A transformer's core and coils are lifted by two lugs on the tank's cover. This part stiffens the cover under one lug.

- Datum: the lug's centre, on the underside of the cover, which is 12.7 mm S355 plate.
- The lug stands on top. It is 80 mm long across the line between the ears, and 19 mm thick along it.
- Two ears hang from the underside, one on each side. Their inner faces are 126 mm from the datum and their middles 135.5 mm.
- Load: the lift is about 4.7 t, so 23 kN up at the lug and 11.5 kN down at each ear.
- The core's top lies 50.8 mm below the cover. The core is insulated from earth, so nothing may touch it.
- Inside the tank, in oil at up to 90 °C.
- 300 a year.

The ears pull down 135.5 mm to each side of the lug, which bends the cover with 11.5 x 135.5 = 1,560 N m. An 80 mm strip of 12.7 mm plate alone would see about 725 MPa, twice the yield of S355. It needs depth under the lug.

The beam is a plate on edge, laser cut from 19.05 mm S355 and welded along the cover's underside between the ears. It is 36 mm deep. Together with that 80 mm strip of cover it brings the stress to about 150 MPa at its lower edge, and it leaves nearly 15 mm to the core.

The bending falls off toward the ears, so the last 50 mm at each end taper to 16 mm deep. The beam is 244 mm long and stops 4 mm short of each ear, so it needs no fitting between them. Over that short gap the cover carries the load alone.

The model, in CadQuery:

```python
"""Cover beam. Takes the active part's weight from two ears to the lug between them

x runs from ear to ear and y points up, with the cover's underside at y = 0. The origin is on one face of the plate; the datum under the lug's centre is at z = PLATE_19 / 2"""

import cadquery as cq

PLATE_19 = 19.05
COVER_BEAM_L, COVER_BEAM_H, COVER_BEAM_END, COVER_BEAM_TAPER = 244, 36, 16, 50  # under each lug

half = [(COVER_BEAM_L / 2, 0), (COVER_BEAM_L / 2, -COVER_BEAM_END), (COVER_BEAM_L / 2 - COVER_BEAM_TAPER, -COVER_BEAM_H)]

result = (
    cq.Workplane("XY")
    .polyline([(-x, y) for x, y in half] + half[::-1])
    .close()
    .extrude(PLATE_19)
)
```
